This is the fixed core of a small flooded motor for an underwater drone: it holds the windings and guides the shaft. Depths run from the mounting face toward the propeller.

- Mount: a cup 28.1 across and 3 deep, with a 3 mm plate behind it. M3 x 8 screws come through on a radius of 10 at 90°, 210° and 330°.
- Stator: bore 10, 12 long, foot at 8.5. Its lead, 3.2 thick, leaves at 270°.
- Two flanged bushes: 5.58 outside, 6 long over all, flange 9.5 x 0.75, for a 4 mm shaft. The front one's flange lies on a face at 22.5; the rear one's faces aft on a seat at 2.
- Shaft collar: 8 across, turning behind the rear flange.
- Rotor can: 28 outside, 24.2 inside, starts at 5.6.

Torque reaches 0.19 N m, thrust about 15 N either way. Sand and salt water. 15,000 a year.

Both bushes must lie on one axis with the stator, so flange, tube and bore are turned and reamed from bar in one holding. Aluminium 6061 cuts fast, leads heat from the windings into the water, and is anodised against salt.

The flange is 28 mm across, which centres it in the cup. Its 5 mm of thickness is the full thread that an M3 x 8 screw reaches through the 3 mm plate, and it leaves 0.6 mm to the turning can.

A shoulder 11.5 mm across ends at 8.5 and sets the stator's height. From there a 10 mm tube runs to 22.5. Its 5.5 mm bore grips the bushes by 0.08 mm and sets their middles 16 mm apart, which steadies the overhung propeller.

At the back a recess, 10.5 mm across and 2 mm deep, takes the rear flange and lets the collar turn. A 5 mm slot through the flange at 270° lets the lead out.

CAD program (OpenSCAD, mm):

```openscad
// Motor base. Flange and bearing tube; the stator is bonded on the tube.

$fn = 96;
eps = 0.01;

// screws and lead
MOTOR_D = 28;
MOTOR_SCREW_R = 10;
MOTOR_SCREW_ANGLES = [90, 210, 330];
LEAD_ANGLE = 270;
LEAD_W = 5;

// diameter and end of each
BASE_FLANGE = 5;  // end only
BASE_SHOULDER = [11.5, 8.5];
BASE_TUBE = [10, 22.5];
BASE_RECESS = [10.5, 2];

BUSH_D = 5.5;

rim = MOTOR_D / 2;
bore = BUSH_D / 2;
recess = BASE_RECESS[0] / 2;
shoulder = BASE_SHOULDER[0] / 2;
tube = BASE_TUBE[0] / 2 - 0.02;

// half section (radius, z) for revolving
module section() {
    polygon([
        [recess + 0.3, 0],
        [rim - 0.3, 0],
        [rim, 0.3],
        [rim, BASE_FLANGE],
        [shoulder, BASE_FLANGE],
        [shoulder, BASE_SHOULDER[1]],
        [tube, BASE_SHOULDER[1]],
        [tube, BASE_TUBE[1] - 0.3],
        [tube - 0.3, BASE_TUBE[1]],
        [bore + 0.3, BASE_TUBE[1]],
        [bore, BASE_TUBE[1] - 0.3],
        [bore, BASE_RECESS[1]],
        [recess, BASE_RECESS[1]],
        [recess, 0.3]
    ]);
}

module screw_holes() {
    for (angle = MOTOR_SCREW_ANGLES)
        rotate(angle)
            translate([MOTOR_SCREW_R, 0, 0])
                cylinder(r = 1.5, h = 3 * BASE_FLANGE, center = true);
}

module lead_slot() {
    translate([0, 0, -eps])
        linear_extrude(BASE_FLANGE + 2 * eps)
            rotate(LEAD_ANGLE)
                translate([MOTOR_SCREW_R + 4, 0])
                    hull()
                        for (x = [-4, 4])
                            translate([x, 0])
                                circle(d = LEAD_W);
}

module base() {
    difference() {
        rotate_extrude() section();
        screw_holes();
        lead_slot();
    }
}

base();
```
